A robot's column needs its right side closed, 60 times a year. Measured back from the column's front face and up from the floor, the aluminium spine inside offers M4 threads at 62 and 130 mm back, each at heights of 360, 950 and 1,530 mm. The cover starts at 310 mm. The roof falls 17° toward the front, from 1,662 mm at the back. The rear panel, 2 mm thick, stands 348 mm back between heights of 509 and 798 mm, slopes in to 218 mm back at 1,002 mm, and goes straight up from there. It bears the emergency stop button, which people strike, and it needs support from this side. A 60 W computer with a fan sits in the deep lower part and needs air through a dust filter. Under it the cover must leave room for cables, which cross from 230 mm back, and for a battery, which stands from 283 mm back and reaches up to 492 mm.

Sheet metal fits a tall flat cover that must also hold its neighbour. The piece is laser-cut from 2 mm aluminium, flanged on the brake and powder coated.

Along the rear edge, one flange for each of the panel's three straight runs turns inward by 22 mm. They are 235, 216 and 528 mm long, and each has two holes for pressed-in M4 nuts. A blow on the stop button thus goes through the flanges into this side and the spine. Slots 2 mm wide at each flange's ends keep the bend from tearing the sheet.

Eight slanted vents lie beside and above the computer. They are 23 mm high at a pitch of 55 mm, which measured square to their slope gives openings of about 12 mm and strips of about 16 mm between them. The strips also back the filter foam, which is glued inside. Six 4.5 mm holes match the spine.

The part in build123d (millimetres):

```python
"""Right column side. x runs back, with the column's front face at -198; y is the height above the floor; z = 0 outside; three flanges turn in, and bear the column's back with its stop button."""

import math
from collections import namedtuple
from build123d import *

PANEL_T = 2
COLUMN_FRONT, COLUMN_BACK, COLUMN_HALF = -198, 20, 100
COLUMN_TOP, ROOF_SLOPE, BROW_R = 1662, 17, 22  # the roof falls toward the front
FIN_BACK, FIN_TOP, FIN_KNEE = 150, 1002, 798
VENT_COUNT, VENT_PITCH, VENT_HIGH, VENT_FROM, VENT_TO, VENT_TOP, VENT_DROP = 8, 55, 23, 3, 110, 974, 183
PITCH = {3: 0.5, 4: 0.7, 5: 0.8, 6: 1, 8: 1.25, 10: 1.5, 12: 1.75}
CLEAR = {3: 3.4, 4: 4.5, 5: 5.5, 6: 6.6, 8: 9, 10: 11, 12: 13}
CAP_HEAD = {3: (5.5, 2.5), 4: (7, 3), 5: (8.5, 4), 6: (10, 5), 8: (13, 6), 10: (16, 8)}  # ISO 4762: head, key
CLINCH_HOLE = 5.4  # of a self-clinching nut M4
SIDE_SCREWS = [(x, z) for x in (-136, -68) for z in (360, 950, 1530)]
FRONT_Z = 310
SIDE_FLANGE = 22
BACK_SCREW_Y = 86
SIDE_FLANGES = [((50, 285), (110, 250)), ((12, 228), (60, 180)), ((12, 540), (60, 300))]  # along each run of the column's back: a flange's ends, and its screws
FIN_Z = 509


def tan(degrees):
    return math.tan(math.radians(degrees))


def rounded_outline(points, radii):
    """A polygon with a radius of its own at each corner."""
    with BuildSketch() as outline:
        Polygon(*points, align=None)
        for (x, y), radius in zip(points, radii):
            if radius:
                fillet(outline.vertices().sort_by_distance((x, y, 0))[0], radius)
    return outline.sketch


def inset(points, amount):
    """The corners of an anticlockwise polygon with each side moved inward."""
    corners = [Vector(p) for p in points]
    ways = [(b - a).normalized() for a, b in zip(corners, corners[1:] + corners[:1])]
    normals = [Vector(-w.Y, w.X) for w in ways]
    moved = [p + (m + n) * amount / (1 + m.dot(n)) for p, m, n in zip(corners, normals[-1:] + normals, normals)]
    return [(p.X, p.Y) for p in moved]


Bore = namedtuple("Bore", "at along d depth kind head sink", defaults=("drill", None, 0))
Strip = namedtuple("Strip", "points t r half")  # a bent strip: its underside in x and z, thickness, bend radius, half width
X = Vector(1, 0, 0)
Z = Vector(0, 0, 1)


def on(z, points):
    return [Vector(x, y, z) for x, y in points]


def plain(points, along, d, depth, kind="drill"):
    return [Bore(Vector(p), Vector(along), d, depth, kind) for p in points]


def clearance(points, along, m, depth, sunk=0, countersunk=False):
    """Holes for screws of thread m; sunk is the depth of a counterbore."""
    return [Bore(Vector(p), Vector(along), CLEAR[m], depth, "drill", (CAP_HEAD[m][0] + 1, sunk) if sunk else None, round(2.24 * m, 1) if countersunk else 0) for p in points]


def carried(bores, frame):
    """Holes given in a frame, in the coordinates that the frame stands in."""
    return [b._replace(at=(frame * Pos(b.at)).position, along=(frame * Pos(b.along)).position - frame.position) for b in bores]


def drill(bores):
    """Cuts the holes from the piece in hand. Threads are plain; a blind one ends in its tap drill."""
    tools = []
    for b in bores:
        mouth = Plane(b.at, z_dir=b.along)
        tools.append(Solid.make_cylinder(b.d / 2, b.depth, mouth))
        if b.kind == "tap":
            tools.append(Solid.make_cylinder((b.d - PITCH[b.d]) / 2, 3 * PITCH[b.d], mouth.offset(b.depth)))
        if b.head:
            tools.append(Solid.make_cylinder(b.head[0] / 2, b.head[1] + 1, mouth.offset(-1)))
        if b.sink:
            tools.append(Solid.make_cone(b.sink / 2 + 1, 0, b.sink / 2 + 1, mouth.offset(-1)))
    add(tools, mode=Mode.SUBTRACT)


def strip_section(strip):
    corners = [Vector(p) for p in strip.points]
    ways = [(b - a).normalized() for a, b in zip(corners, corners[1:])]
    normals = [Vector(-w.Y, w.X) for w in ways]
    other = [p + (m + n) * strip.t / (1 + m.dot(n)) for p, m, n in zip(corners, normals[:1] + normals, normals + normals[-1:])]
    folds_up = [a.cross(b).Z > 0 for a, b in zip(ways, ways[1:])]
    under, over = ([0, *(strip.r + strip.t * (up == outside) for up in folds_up), 0] for outside in (True, False))
    return rounded_outline([(p.X, p.Y) for p in corners + other[::-1]], under + over[::-1])


def bar_outline(x, y, corner=2):
    with BuildSketch() as outline:
        with Locations((sum(x) / 2, sum(y) / 2)):
            RectangleRounded(x[1] - x[0], y[1] - y[0], corner)
    return outline.sketch


def roof(x):
    return COLUMN_TOP - (COLUMN_BACK - x) * tan(ROOF_SLOPE)


VENT_FLOOR = FIN_Z + 7
COLUMN_SIDE_HOLES = clearance(on(PANEL_T, SIDE_SCREWS), -Z, 4, PANEL_T)
BACK_LINE = [(FIN_BACK, FIN_Z), (FIN_BACK, FIN_KNEE), (COLUMN_BACK, FIN_TOP), (COLUMN_BACK, COLUMN_TOP - 1)]
BACK_INSIDE = inset([*BACK_LINE, (COLUMN_FRONT, COLUMN_TOP - 1), (COLUMN_FRONT, FIN_Z)], PANEL_T)[:4]
FLANGE_FRAMES = [Pos(*a) * Rot(Z=math.degrees(math.atan2(a[0] - b[0], b[1] - a[1]))) for a, b in zip(BACK_LINE, BACK_LINE[1:])]
FLANGE_ROOT = -3 * PANEL_T  # the back's thickness, and the bend's outer radius
FLANGE_HOLES = [b for at, (_, places) in zip(FLANGE_FRAMES, SIDE_FLANGES) for b in carried(plain([(-PANEL_T, y, COLUMN_HALF - BACK_SCREW_Y) for y in places], -X, CLINCH_HOLE, PANEL_T), at)]


def column_side_outline():
    """The flat of a side, up to where its flanges bend."""
    (fin, _), knee, nape, (back, _) = BACK_INSIDE
    points = [(COLUMN_FRONT, FRONT_Z), (back, FRONT_Z), (back, FIN_Z - 12), (fin, FIN_Z - 12), knee, nape, (back, roof(back)), (COLUMN_FRONT, roof(COLUMN_FRONT))]
    with BuildSketch() as outline:
        add(rounded_outline(points, (0, 0, 3, 2, 2, 4, 1.5, BROW_R)))
        for at, ((start, end), _) in zip(FLANGE_FRAMES, SIDE_FLANGES):
            with Locations(at * Pos(FLANGE_ROOT, start)):
                Rectangle(SIDE_FLANGE, end - start, align=Align.MIN, mode=Mode.SUBTRACT)
            with Locations(*[at * Pos(0, y) for y in (start - PANEL_T / 2, end + PANEL_T / 2)]):  # reliefs
                SlotOverall(2 * (PANEL_T - FLANGE_ROOT), PANEL_T, mode=Mode.SUBTRACT)
        with BuildSketch(mode=Mode.SUBTRACT):
            for top in (VENT_TOP - k * VENT_PITCH for k in range(VENT_COUNT)):
                Polygon((VENT_FROM, top), (VENT_FROM, top - VENT_HIGH), (VENT_TO, top - VENT_DROP - VENT_HIGH), (VENT_TO, top - VENT_DROP), align=None)
            add(bar_outline((VENT_FROM - 10, VENT_TO + 10), (VENT_FLOOR, VENT_TOP + 10)), mode=Mode.INTERSECT)
    return outline.sketch


with BuildPart() as side:
    extrude(column_side_outline(), amount=PANEL_T, dir=Z)
    for at, ((start, end), _) in zip(FLANGE_FRAMES, SIDE_FLANGES):
        with BuildSketch(Plane(at * Plane.XZ.offset(-end).location)):
            add(strip_section(Strip([(FLANGE_ROOT - 1, 0), (-PANEL_T, 0), (-PANEL_T, SIDE_FLANGE)], PANEL_T, PANEL_T, 0)))
        extrude(amount=end - start)
    drill(COLUMN_SIDE_HOLES + FLANGE_HOLES)

result = side.part
```
